Design the rod that joins the piston of a 20 mm air cylinder to its moving tool plate. Zero is the floor of the piston's 10 mm socket, positive toward the tool.

The socket is 8 mm deep; a 7.5 x 1.5 O-ring must seal the rod in it. Behind, a 6.4 mm hole runs to -15, where an M6 nut, 5.2 mm thick, clamps the piston. A 10 mm bush and a polyurethane seal run on the rod between 9.5 and 48.2. The seal goes on over the plate's end; its free lips measure 9.6 mm. Guides beside it carry side loads, so the rod mustn't.

A washer, 8.06 x 14 x 1, lies from 58.5 to 59.5 against the plate. The plate has an 8.5 mm hole, and an M8 nut spans 62.5 to 71; the tool lies at 71.5. The rod alone sets the plate's position. A fitter must hold it with a spanner between 48.5 and 58.5 while turning either nut. Stops load it with 1.2 kN each stroke. Air is oil-free. We make 1,500 yearly.

Position comes from one length: the shoulder at 58.5 mm, which bears on the washer. Nothing needs gauging when the plate goes back on.

The rod is 303 stainless, turned at both ends from bright bar and ground on the sealing track. That track is 9.9 mm, which leaves 0.1 mm in the bush so that the guides take the side load. In the piston's socket it is 9.98 mm and centres closely, with the O-ring groove 3 mm from the end.

Ahead of the track a nose drops to 9.5 mm. Its 8 mm flats, 6 mm long, therefore pass under the seal's lips without touching them. They begin 2 mm behind the shoulder, in the gap where a spanner reaches.

The M6 stud is 23 mm long and stands 2.8 mm past its nut. At 5 N m the nut clamps with 4.2 kN, well above the 1.2 kN stop load. An undercut of 7.6 mm lets the washer lie flat on the shoulder.

The model, in CadQuery:

```python
"""Piston rod. From the end of the piston's stud at z = 0 to the thread in the yoke, the tool plate. The brief's zero, the socket's floor, is z = 23."""

import cadquery as cq

ROD_FIT = 0.1  # twice the guides' play, so that they and not the rod bush take the side load
PITCH = {4: 0.7, 5: 0.8, 6: 1.0, 8: 1.25}  # ISO metric coarse
LEAD_IN = 0.3
PILOT_FIT = 0.02  # g6 in H7, taken off the shaft
BODY_L = 60
CAP_T = 11
SPIGOT_L = {1: 7.5, -1: 6}  # front, rear: the front one holds the rod bush
CORD_GROOVE_W = 2
CORD_GROOVE_DEPTH = 1.15
YOKE_GAP = 11
YOKE_T = 12
ROD_D = 10
ROD_THREAD = 8
ROD_END_DEPTH = 1.5  # behind the yoke's face
NOSE_D = 9.5  # under the seal's lips, which so pass the flats untouched
NOSE_L = 8.5
ROD_LEAD = 0.6  # from the nose up to the seal's track
FLATS_AF = 8  # hold the rod while either nut is turned
FLATS_L = 6
COLLAR_L = 2  # between the flats and the shoulder
UNDERCUT_D = 7.6  # lets the washer lie flat on the shoulder
UNDERCUT_W = 0.4
UNDERCUT_RAMP = 0.7
STUD_THREAD = 6
STUD_L = 23
ROD_RING_AT = 3  # from the shoulder
WASHER_T = 1
PISTON_L = 23  # the whole piston, which is made in two parts
PISTON_PILOT = 8
BUFFER_PROUD = 1.5  # of which 0.2 J at 10 bar takes about 1
BODY_X = CAP_T
FRONT_X = BODY_X + BODY_L
YOKE_X = FRONT_X + CAP_T + YOKE_GAP
FACE_X = YOKE_X + YOKE_T
PISTON_X = BODY_X + SPIGOT_L[-1] + BUFFER_PROUD
ROD_X = PISTON_X + PISTON_L - PISTON_PILOT - STUD_L
ROD_L = FACE_X - ROD_END_DEPTH - ROD_X
ROD_SHOULDER = YOKE_X - WASHER_T - ROD_X  # along the rod: it alone sets where the tool face stands


def thread_tip(size):
    """Chamfer at the start of an outside thread, down to below its root."""
    return 0.7 * PITCH[size]


def half_section(corners):
    """Half section of a round piece about z, from its corners (diameter, z)."""
    return cq.Workplane("XZ").polyline([(d / 2, z) for d, z in corners]).close()


d, pilot = ROD_D - ROD_FIT, ROD_D - PILOT_FIT
ring, track, nose = STUD_L + ROD_RING_AT, STUD_L + PISTON_PILOT, ROD_SHOULDER - NOSE_L
stud_tip, tip = thread_tip(STUD_THREAD), thread_tip(ROD_THREAD)
rod = half_section([
    (0, 0), (STUD_THREAD - 2 * stud_tip, 0), (STUD_THREAD, stud_tip), (STUD_THREAD, STUD_L),
    (pilot - 2 * LEAD_IN, STUD_L), (pilot, STUD_L + LEAD_IN), (pilot, track), (d, track),
    (d, nose - ROD_LEAD), (NOSE_D, nose), (NOSE_D, ROD_SHOULDER),
    (UNDERCUT_D, ROD_SHOULDER), (UNDERCUT_D, ROD_SHOULDER + UNDERCUT_W), (ROD_THREAD, ROD_SHOULDER + UNDERCUT_W + UNDERCUT_RAMP),
    (ROD_THREAD, ROD_L - tip), (ROD_THREAD - 2 * tip, ROD_L), (0, ROD_L),
]).revolve(360, (0, 0, 0), (0, 1, 0))

# Groove for the O-ring that seals the piston on the rod
rod = rod.cut(
    cq.Workplane("XY").workplane(offset=ring)
    .circle(ROD_D / 2).circle(ROD_D / 2 - CORD_GROOVE_DEPTH)
    .extrude(CORD_GROOVE_W / 2, both=True)
)

# Spanner flats, which stay ahead of the wiper lip when retracted
rod = rod.cut(
    cq.Workplane("XY").workplane(offset=ROD_SHOULDER - COLLAR_L)
    .rarray(FLATS_AF + ROD_D, 1, 2, 1).rect(ROD_D, 2 * ROD_D)
    .extrude(-FLATS_L)
)

result = rod
```
